- The springy link of an over-centre latch: it joins the lever to a hook on the door and keeps the door pulled shut outdoors.
- Datum: the lever's pivot; x outward, y to the back.
- Lever end: two 2.2 mm holes, 12.4 mm from the pivot, in 1 mm cheeks that measure 22 mm over their outsides. The link must turn freely in them.
- Door end: it rests on the door's rim at y = -12.5, behind a lip whose inner face is at x = -6.1. The lip is 20 mm wide. The rim's edge reaches out to x = -4.5 all along.
- It should pull about 200 N at dead centre and still over 100 N when the lever rests 18 degrees past.
- Fitted by springing it into the lever, without tools.
- Make 40,000 a year.

One piece of wire can be hook, link and spring together. The holes allow 2 mm wire. Its bar then rests at (-7.1, -13.5), 15.3 mm from the pivot, so at dead centre the link must span 15.3 + 12.4 = 27.7 mm. I make it 26.9 mm from eye to bar, which leaves 0.8 mm of stretch.

A straight leg would cut through the door's rim. Each leg therefore runs 25.7 mm outside it and then turns in by 8 mm to the bar. This crank also gives the spring. The bend lies 6.8 mm off the line of pull: 120 N x 6.8 mm on 2 mm wire is about 1,000 MPa. Soft stainless would stay bent, so it is hard-drawn 301.

The legs are 28.5 mm apart, so that the 3.3 mm bends end just at the cheeks. The ends point inward and spring into the holes. All six bends share one radius and one tool.

CAD program (FreeCAD, mm):

```python
"""Bail. The origin is not the lever's pivot but the axis of the lever's two holes, midway between the cheeks; the legs run to -y and the hook turns in to -x."""

import FreeCAD as App
import Part
from FreeCAD import Vector

BAIL_D, BAIL_W, BAIL_LEG, BAIL_HOOK, BAIL_END, BAIL_R = 2, 28.5, 25.7, 8, 8, 3.3

half = [(0, 0, BAIL_W / 2 - BAIL_END), (0, 0, BAIL_W / 2), (0, -BAIL_LEG, BAIL_W / 2), (-BAIL_HOOK, -BAIL_LEG, BAIL_W / 2)]
points = [Vector(*p) for p in half] + [Vector(x, y, -z) for x, y, z in half[::-1]]

# every corner is square, so each bend starts and ends BAIL_R from it
edges = []
start = points[0]
for before, corner, after in zip(points, points[1:], points[2:]):
    a = corner + (before - corner).normalize() * BAIL_R
    b = corner + (after - corner).normalize() * BAIL_R
    center = a + b - corner
    middle = center + (corner - center).normalize() * BAIL_R
    edges.append(Part.LineSegment(start, a).toShape())
    edges.append(Part.Arc(a, middle, b).toShape())
    start = b
edges.append(Part.LineSegment(start, points[-1]).toShape())
path = Part.Wire(edges)

profile = Part.Wire(Part.makeCircle(BAIL_D / 2, points[0], Vector(0, 0, 1)))
bail = path.makePipeShell([profile], True, False)

result = bail
Part.show(result)
```
